This is the grip by which an electrician works a circuit breaker. It rides on a live steel lever. Heights are from the lever's pivot.

- Seat: the lever's flat bridge, 1.5 mm thick and 12 mm wide along the travel, top face at 39 mm, with a central 3.3 mm hole for a 2.9 mm tapping screw from below.
- Swing: 20.8° toward on and 6.9° toward reset. The window's edges stop the grip there. They lie 46.1 mm up, 21.75 mm to the on side and 9.75 mm to the other.
- The window is 16.5 mm wide and must stay covered from inside in every position. Beneath it is a vault of 45.3 mm radius about the pivot, 22.7 mm wide.
- The cover's face is at 47 mm; the grip may reach 70 mm.
- Load: 120 N at the tip.
- Insulating and flame-retardant; 200,000 a year.

The grip must insulate a hand from the lever and take 120 N, so it is injection moulded in flame-retardant, glass-filled PA6.

It tapers from 8.6 mm thick at the root. Where the window's edges touch it, it is about 7.9 mm thick on the on side and 8.3 mm on the reset side, which sets the two stops. It ends 63 mm from the pivot, 16 mm proud of the cover. At the root, 120 N x 18 mm on a 15.4 x 8.5 mm section, less its rounded corners and cored holes, gives about 13 MPa.

A curved skirt, 2 mm thick with a 45 mm outer radius, runs 0.3 mm under the vault. Its 54.5 mm length keeps the window covered at both ends of the swing, with about 1 mm to spare at reset.

Two ribs clasp the bridge with 0.2 mm of play each side, so they carry the push and the screw holds the handle down against tilting. The screw bites 8 mm deep. Two slots beside its hole core out the thick grip.

The part in build123d (millimetres):

```python
"""Handle."""

from math import radians, tan
from build123d import *

WIDTH = 107
LENGTH = 165
DEPTH = 98
DRAFT = 0.6
WALL = 2
PILOT = 2.6
SHEET = 1.5
LEVER_AT = 0.5 + 35j
BRIDGE_Z = 39
BRIDGE_W = 12
SKIRT_R, SKIRT_W, SKIRT_L, SKIRT_Z = 45, 22, 54.5, 34.5


def yz(point):
    return point.real, point.imag


def two(x, y):
    return [(-x, y), (x, y)]


CUT = Mode.SUBTRACT


def slab(places, w, l, z0, z1, r=0, mode=Mode.ADD):
    """Blocks of w x l at z0 that narrow by the draft toward z1."""
    plane = Plane((0, 0, z0), (1, 0, 0), (0, 0, z1 - z0))
    with BuildPart() as block:
        with BuildSketch(plane):
            RectangleRounded(w, l, r) if r else Rectangle(w, l)
        extrude(amount=abs(z1 - z0))
        draft(block.faces().filter_by(Plane.XY, reverse=True), plane, DRAFT)
    with Locations(*places):
        add(block.part, mode=mode)


def post(places, d, z0, z1, mode=Mode.ADD, slope=DRAFT):
    """Round bosses or cored holes, d across at z0."""
    d1 = d - 2 * abs(z1 - z0) * tan(radians(slope))
    with Locations(*[(x, y, (z0 + z1) / 2) for x, y in places]):
        Cone(*((d / 2, d1 / 2) if z1 > z0 else (d1 / 2, d / 2)), abs(z1 - z0), mode=mode)


def cross(points, d, length=WIDTH, x=0, mode=CUT):
    """Holes or journals along x."""
    with Locations(*[(x, *yz(point)) for point in points]):
        Cylinder(d / 2, length, rotation=(0, 90, 0), mode=mode)


def arch(width, radius, z, top=DEPTH, length=LENGTH):
    """The skirt's block, its top rounded about the lever's pivot; z and top are heights from the breaker's back."""
    with BuildPart() as vault:
        slab([(0, LEVER_AT.real)], width, length, z, top)
        cross([LEVER_AT], 2 * radius, mode=Mode.INTERSECT)
    return vault.part


top = DEPTH - LEVER_AT.imag
with BuildPart() as handle:
    with BuildSketch(Plane.XY.offset(SKIRT_R - 1)):
        RectangleRounded(15.4, 8.6, 2)
    with BuildSketch(Plane.XY.offset(top + 1)):
        RectangleRounded(14.8, 6.4, 2)
    loft()
    with Locations((0, 0, top - 20)):
        Cylinder(20, 20, rotation=(90, 0, 0), mode=Mode.INTERSECT)  # the crowned tip
    fillet(handle.faces().sort_by(Axis.Z)[-1].edges(), 0.7)
    slab([(0, 0)], 5, 4.4, top, top - 0.4, 0.5, CUT)
    with BuildPart():  # the skirt
        add(Pos(0, *yz(-LEVER_AT)) * arch(SKIRT_W, SKIRT_R, LEVER_AT.imag + SKIRT_Z, length=SKIRT_L))
        cross([0], 2 * (SKIRT_R - WALL))
    fillet(handle.faces().filter_by(lambda face: face.inner_wires()).sort_by(Axis.Z)[0].inner_wires()[0].edges(), 0.3)
    slab(two(8.5, 0), 3.6, BRIDGE_W + 2, SKIRT_R - 1.2, BRIDGE_Z)  # the seat on the lever
    slab([(0, y * (BRIDGE_W / 2 + 1.15)) for y in (-1, 1)], SKIRT_W - 0.8, WALL, SKIRT_R - 1.2, BRIDGE_Z - SHEET)
    post([(0, 0)], 6.2, SKIRT_R - 1.2, BRIDGE_Z)
    post([(0, 0)], PILOT, BRIDGE_Z, top - 3, CUT)
    slab(two(4.6, 0), 2.4, 3.2, BRIDGE_Z, top - 3, 0.8, CUT)  # coring

result = handle.part
```
